When a saw blade is clamped, this piece keeps its rear from swinging sideways; when the clamp opens, it must push the blade down off two drive pins. Heights count from the blade's seat in the head. The blade is 2.13 mm thick, lies directly under the seat and has a slot 6.1 mm wide. Below it the clamp plate, 3.6 mm thick with a 4.98 mm hole, carries this piece and moves down up to 3.1 mm; it hangs on a round rod 19 mm further forward, and only this piece keeps it from swinging about that rod. Above, the head has a 9 mm bore from 0.2 to 8.5 mm, which must stay sealed against water and steam at 134 °C. A hard cut loads the blade's slot with up to 300 N sideways, in alternation. Yearly need: 400.

The slot hammers on the shank and the head slides in a bore, so both need a hard surface. I turn the pin from stainless 420, harden it and grind it.

It has three diameters. The lowest, 5 mm, is pressed through the full 3.6 mm of the clamp plate. The middle one, 6 mm, fills the blade's slot with 0.1 mm of play. The head, 8.97 mm, runs in the 9 mm bore, which alone takes the side load, as the clamp plate would swing along with the pin. 300 N at the middle of the blade's thickness, 1.27 mm below the head, is only 18 MPa in bending and 11 MPa in shear on the 6 mm diameter.

The head's underside stands 0.2 mm above the blade. It does not disturb the clamping, but as the plate goes down it takes the blade along. The head reaches up to 8 mm and has a groove 1.5 mm wide for a 1 mm O-ring, placed high enough to stay in the bore when the clamp is open.

CAD program (FreeCAD, mm):

```python
"""Locating pin. Its axis is z, which points up; z = 0 lies 20 above the blade's seat, which is at SEAT_Z."""

import FreeCAD as App
import Part
from FreeCAD import Vector

SLIP = 0.02
RUN = 0.03
LEAD_IN = 0.3
GROOVE_W = 1.5
GROOVE_H = 0.8
SEAT_Z = -20
CLAMP_PLATE, CLAMP_RIB = (-83, -39, 23, 2), (11, 1.6)  # front, back, width, thickness
ROD_D = 6
LOCATOR_SHANK = 5
LOCATOR_HEAD = 9
LOCATOR_TOP = -12
LOCATOR_SEAL_Z = -14.5
STRIP_GAP = 0.2
SKIN_T = 0.61
CORE_T = 0.91
BAR_Z = SEAT_Z - 2 * SKIN_T - CORE_T


def half_section(points):
    """A turned section from (diameter, height) pairs."""
    corners = [Vector(d / 2, 0, z) for d, z in points]
    return Part.Face(Part.makePolygon(corners + corners[:1]))


def turned(points):
    """Revolves a section about z."""
    return half_section(points).revolve(Vector(0, 0, 0), Vector(0, 0, 1), 360)


def seal_groove(d, z, play=SLIP):
    """The four corners of an O-ring groove in a spigot, for its section."""
    return [(d - play, z), (d - 2 * GROOVE_H, z), (d - 2 * GROOVE_H, z + GROOVE_W), (d - play, z + GROOVE_W)]


CLAMP_Z = BAR_Z - CLAMP_PLATE[3] - CLAMP_RIB[1]

head, under = LOCATOR_HEAD - RUN, SEAT_Z + STRIP_GAP
pin = turned([(0, CLAMP_Z), (LOCATOR_SHANK - 2 * LEAD_IN, CLAMP_Z), (LOCATOR_SHANK, CLAMP_Z + LEAD_IN), (LOCATOR_SHANK, BAR_Z), (ROD_D, BAR_Z), (ROD_D, under), (head - 1, under), (head, under + 0.5),
              *seal_groove(LOCATOR_HEAD, LOCATOR_SEAL_Z, RUN), (head, LOCATOR_TOP - LEAD_IN), (head - 2 * LEAD_IN, LOCATOR_TOP), (0, LOCATOR_TOP)])

result = pin
Part.show(result)
```
